- Ends an overrun when a ball nut comes down too far in a lift cylinder, and is where the nut parks. Heights are from the floor of its seat.
- Seat in an aluminium block: 28 mm bore, 3 mm deep, with a 29 mm undercut over the lowest 1.5 mm. An 18 mm hole goes on through the floor.
- A 16 mm screw turns in the middle.
- The nut's flat face parks at 12. Six screw heads hang 5 mm below that face, outside a 29.5 mm circle. They reach the block after another 4 mm.
- Energy to absorb: about 7 J, at rare runaways.
- Must stay in its seat without glue; grease is present.
- 1,200 a year.

Only 4 mm of squeeze is available for 7 J, which means a mean force of at least 1,750 N and a much higher peak. That asks for a stiff elastomer: polyurethane of 95 Shore A. The estimate is 3.8 mm at about 6 kN. That is close to the limit and must be tested, along with the bulge towards the turning screw and the screw heads.

It is a ring turned from tube, since 1,200 a year of so simple a shape need no mould. The height is 12 mm, so the parked nut just rests on it. The outside is 27.9 mm, which fits the seat and, unsqueezed, lies inside the screw heads. The 18 mm bore matches the hole in the floor, so the whole foot is supported, and clears the screw by 1 mm all round.

A bead at the foot, 28.8 mm across and 1.4 mm high, snaps into the undercut. Its lower edge is chamfered to start it in.

The model, in CadQuery:

```python
"""Rear buffer."""

import cadquery as cq

EDGE = 0.5  # broken edges and lead-ins
REAR_SEAT_D, REAR_BUFFER_BORE, REAR_BUFFER_H = 28, 18, 12  # the nut lands on it, inside the ring of its screw heads
BUFFER_PLAY = 0.1
BEAD = 0.8
BEAD_H = 1.4

seat = REAR_SEAT_D
bore = REAR_BUFFER_BORE
height = REAR_BUFFER_H

ring = (
    cq.Workplane("XY")
    .circle((seat + BEAD) / 2)
    .extrude(BEAD_H)
    .faces(">Z")
    .workplane()
    .circle((seat - BUFFER_PLAY) / 2)
    .extrude(height - BEAD_H)
    .faces(">Z")
    .workplane()
    .hole(bore)
    .faces("<Z or >Z")
    .edges()
    .chamfer(EDGE)
)

result = ring
```
